This is the thumb-side half of the strap that holds a wearer's palm up inside a child's prosthetic hand. Datum: mid-hand on the knuckle line, in the plane of the shell's lower rim; x is toward the thumb, y toward the elbow.

The rim has four pilot holes at (25.5, 11.5), (27.9, 18.2), (29.8, 42) and (29.2, 49.1) for 2.2 mm screws with 6.5 mm washers. The other half comes from the little-finger side, passes underneath and reaches x = 21. The two must grip each other wherever they overlap, so that the strap can be drawn snug and opened daily.

The closed thumb swings past: between y = 26 and 37 stay within x = 31. When the wrist bends, the palm pushes down on the strap with about 50 N, shared by both sides. Skin contact, sweat, washing. 40 a year.

Daily opening and a snug fit call for hook-and-loop, and a double-sided tape grips the other half without sewn-on patches. Both halves lie with their loops up, toward the skin, and their hooks down. I cut the leaf flat from 2 mm thick, 51 mm wide tape with a laser, which also seals the edges against fraying.

It runs from y = 7 to 53.5, so the 50 N spreads over 46.5 mm of width. Its free end goes 15 mm past mid-hand. With the other half reaching x = 21, they overlap by 36 mm.

Four 2.4 mm holes match the rim. Their share is 25 N downward, but the tape carries it only by sagging, so it also pulls the holes toward mid-hand. If it sags 5 mm over the 56 mm between the screws, it leaves the rim at about 20° and pulls with 25 / sin 20° = 73 N, or about 18 N a screw. The outer edge lies about two screw diameters beyond the holes' centres so that they don't tear out: 3.1 mm of tape is left there, and even if only 0.5 mm of its thickness is woven backing, the shear is 18 / (2 × 3.1 × 0.5) = 6 N/mm², little for nylon. Drawn flatter, to 10°, the strap pulls twice as hard, and they still hold. Between the two pairs of holes the edge draws in to x = 30.8, to let the closed thumb pass. The notch's upper corner lies at y = 38, because the rounding fills it: a corner at y = 37 would leave the edge at x = 31.16 there, 0.16 mm over the limit, and one at y = 37.5 would clear it by only 0.01 mm. With the corner at y = 38, the edge passes y = 37 at x = 30.89, which leaves 0.11 mm for the laser's cut. The corners are rounded by 2.5 mm for the skin.

The model, in CadQuery:

```python
"""Palm strap. Here x runs toward the little finger, so the thumb side has negative x. z points up from the leaf's underside, 2 mm below the rim."""

import cadquery as cq

STRAP_T, STRAP_Y = 2, (7, 53.5)
STRAP_EDGE = [(29.6, STRAP_Y[0]), (32.3, 16), (34.6, 39), (33.4, STRAP_Y[1])]  # two screw diameters beyond the holes' centres
STRAP_NOTCH = [(32.6, 20), (30.8, 26), (30.8, 38), (34.3, 39.5)]  # on the thumb side the edge gives way to the closed thumb, up to y = 37; the rounding fills the corner beyond
STRAP_END = 15
STRAP_CORNER = 2.5
STRAP_SCREWS = [(25.5, 11.5), (27.9, 18.2), (29.8, 42), (29.2, 49.1)]  # on each side, in the middle of the wall
STRAP_HOLE = 2.4


def strap_leaf(side, end, edge):
    """One leaf of the palm strap: from its screws, on that side of the rim, to its free end."""
    outline = [(side * x, y) for x, y in edge] + [(end, y) for y in STRAP_Y[::-1]]
    return (
        cq.Workplane("XY")
        .polyline(outline)
        .close()
        .extrude(STRAP_T)
        .edges("|Z")
        .fillet(STRAP_CORNER)
        .pushPoints([(side * x, y) for x, y in STRAP_SCREWS])
        .circle(STRAP_HOLE / 2)
        .cutThruAll()
    )


strap = strap_leaf(-1, STRAP_END, [*STRAP_EDGE[:2], *STRAP_NOTCH, STRAP_EDGE[-1]])

result = strap
```
